When a gripper switches, up to 7 N m tries to turn each fixed disc magnet in its steel bore; this piece stops it. Measured from the magnet's axis, the magnet (radius 35 mm) has a groove 5.4 mm wide from its rim in to a round end at 27.8, reaching 6.6 mm up from its underside, and it faces a 10 mm slot in the housing whose floor is 1.2 mm above that underside. The next magnet's rim begins at 45 mm, and two keys facing each other must not fit between the magnets, so that none can be put in the wrong way round. Four magnets stand in a row; at its rear end, behind the first, the slot's floor is 3 mm higher, so that no key can lie there. The slot parts a north from a south pole; 150 °C; 600 a year.

Lying across the gap between two poles, the key has to be non-magnetic: stainless 304, laser cut from 5 mm sheet. That thickness leaves 0.4 mm under the top of the groove.

It is T-shaped. The head, 9.6 x 5.6 mm, has 0.2 mm a side in the slot and sits from 35.2 to 40.8 mm from the axis. The nose, 5 mm wide, reaches 6.2 mm further in and stops 1.2 mm short of the groove's end.

Between two magnets, the head's length does the error-proofing. A facing key would need 39.2 to 44.8 mm, which overlaps the first by 1.6 mm.

Load is light: 7 N m at about 32 mm is 219 N on the nose, or 9 MPa of shear over 5 x 5 mm. Outer corners are rounded to 1 mm. The two inner corners, between head and nose, have only 0.2 mm: at 1 mm they would cut 0.06 mm into the edges of the magnet's groove, and under load they would bear on those brittle edges. At 0.2 mm they start 35.0 mm from the axis, 0.1 mm outside those edges, and clear them even with the nose against the groove's side.

CAD program (CadQuery, mm):

```python
"""Magnet key. Non-magnetic; bonded in a fixed magnet's one groove, it rides down the slot and keeps the poles facing the long walls.
A web has room for one key, and the rear end for none, so all four magnets go in the same way round.
Origin in the middle of the head's underside, 38 mm from the magnet's axis; the nose points to -x, towards that axis."""

import cadquery as cq

SLOT_W = 10
KEY_T = 5
KEY_W = SLOT_W - 0.4
KEY_L = 5.6
KEY_NOSE_W = 5
KEY_NOSE_L = 9
KEY_INNER_R = 0.2  # between head and nose; 1 would bear on the edges of the magnet's groove

head = cq.Workplane("XY").rect(KEY_L, KEY_W).extrude(KEY_T)
nose = cq.Workplane("XY").center(-KEY_NOSE_L / 2, 0).rect(KEY_NOSE_L, KEY_NOSE_W).extrude(KEY_T)

key = head.union(nose)
key = (
    key.edges("|Z")
    .filter(lambda e: -KEY_NOSE_L / 2 < e.Center().x < 0 and abs(e.Center().y) < KEY_W / 2 - 1)
    .fillet(KEY_INNER_R)
)
key = (
    key.edges("|Z")
    .filter(lambda e: e.Center().x < -KEY_NOSE_L / 2 or abs(e.Center().y) > KEY_W / 2 - 1)
    .fillet(1)
)

result = key
```
